Background: the right side of a hydraulic power unit's hood, behind which the oil tank carries its gauges. Operators read them daily; a fitter sets two relief valves there now and then.

Requirements, measured from the middle of the side (rearward positive) and from the ground:
- Close 1,800 mm of length between heights 800 and 1,550.
- Use the frame's M8 threads: at 0, ±390 and ±780, heights 825 and 1,525; at ±875, heights 926, 1,092, 1,258 and 1,424.
- Show a level gauge (heights 1,080 to 1,248) and a pressure gauge (1,298 to 1,366), both at 170. The relief valves sit at 80 and 260, height 1,332.
- Take a removable clear cover, 360 mm square, with four 9 mm holes on its centre lines, 165 mm from its middle. It is held by M8 wing screws without loose nuts.
- Let cooling air in.
- Forty are needed yearly.

Everything asked for is an opening in a flat sheet, so the panel is laser-cut from 2 mm DC01 and powder-coated. The frame's tubes support all four edges, and no folds are needed.

The gauges and relief valves together span 286 mm in height and about 210 mm in length. A 300 mm square opening, centred at 170 and height 1,225, shows them all and lets a hand and spanner in. The 360 mm cover then overlaps it by 30 mm all round. Four 11 mm holes take M8 rivet nuts, since 2 mm sheet is too thin to tap. They keep 9.5 mm of metal to the opening's edge.

The air slots, 72 of 72 x 20 mm, form a field 527 mm wide. Centred on the panel, it would run into the opening. It is moved 360 mm forward, which leaves 116 mm of sheet between the two.

CAD program (CadQuery, mm):

```python
"""Gauge panel. The right side, with a window on the gauges and the relief valves."""

import cadquery as cq

UNIT_L = 1800
UNIT_H = 1550
TUBE = 50
HOOD_Z = 800  # lower edge of the panels
PANEL_T = 2
SIDE_BOLT_Y = [UNIT_L / 2 + 390 * k for k in range(-2, 3)]
POST_BOLT_Z = [(HOOD_Z + UNIT_H) / 2 + 166 * (k - 1.5) for k in range(4)]
RAIL_Z = (HOOD_Z + TUBE / 2, UNIT_H - TUBE / 2)
VENT_Z = 1176
VENT_SLOT = (72, 20)
VENT_PITCH = (91, 52)
VENT_COUNT = (6, 12)
SERVICE_HOLE = 300
SERVICE_SCREWS = [(165, 0), (0, 165), (-165, 0), (0, -165)]
PANE_AT = (170, 1225)
GAUGE_VENT_Y = -360
RIVET_NUT = {6: (9, 14), 8: (11, 16)}  # body and length
CLEAR = {3: 3.4, 4: 4.5, 5: 5.5, 6: 6.6, 8: 9, 10: 11, 12: 13.5, 16: 17.5}
SIDES = (-1, 1)
SIDE_BOLTS = [y - UNIT_L / 2 for y in SIDE_BOLT_Y]


def panel_bolts(width, along):
    return [(x, z) for x in along for z in RAIL_Z] + [(side * (width - TUBE) / 2, z) for side in SIDES for z in POST_BOLT_Z]


def panel(width, along, vent, slots=VENT_COUNT, window=None):
    """A hood panel with its bolt holes, vent and window (x, z, width, height); y is the height above the floor."""
    part = (
        cq.Workplane("XY")
        .center(0, (HOOD_Z + UNIT_H) / 2)
        .rect(width, UNIT_H - HOOD_Z)
        .extrude(PANEL_T)
        .edges("|Z")
        .fillet(8)
        .copyWorkplane(cq.Workplane("XY"))
        .pushPoints(panel_bolts(width, along))
        .circle(CLEAR[8] / 2)
        .cutBlind(PANEL_T)
        .copyWorkplane(cq.Workplane("XY", origin=(*vent, 0)))
        .rarray(*VENT_PITCH, *slots)
        .slot2D(*VENT_SLOT)
        .cutBlind(PANEL_T)
    )
    if window:
        part = part.cut(
            cq.Workplane("XY").center(*window[:2]).rect(*window[2:]).extrude(PANEL_T).edges("|Z").fillet(8)
        )
    return part


def service_openings(*centres):
    """Square openings in a panel, with the holes for their covers' rivet nuts."""
    openings = (
        cq.Workplane("XY")
        .pushPoints(centres)
        .rect(SERVICE_HOLE, SERVICE_HOLE)
        .extrude(PANEL_T)
        .edges("|Z")
        .fillet(20)
    )
    screws = (
        cq.Workplane("XY")
        .pushPoints([(x + dx, y + dy) for x, y in centres for dx, dy in SERVICE_SCREWS])
        .circle(RIVET_NUT[8][0] / 2)
        .extrude(PANEL_T)
    )
    return openings.union(screws)


result = panel(UNIT_L, SIDE_BOLTS, (GAUGE_VENT_Y, VENT_Z)).cut(service_openings(PANE_AT))
```
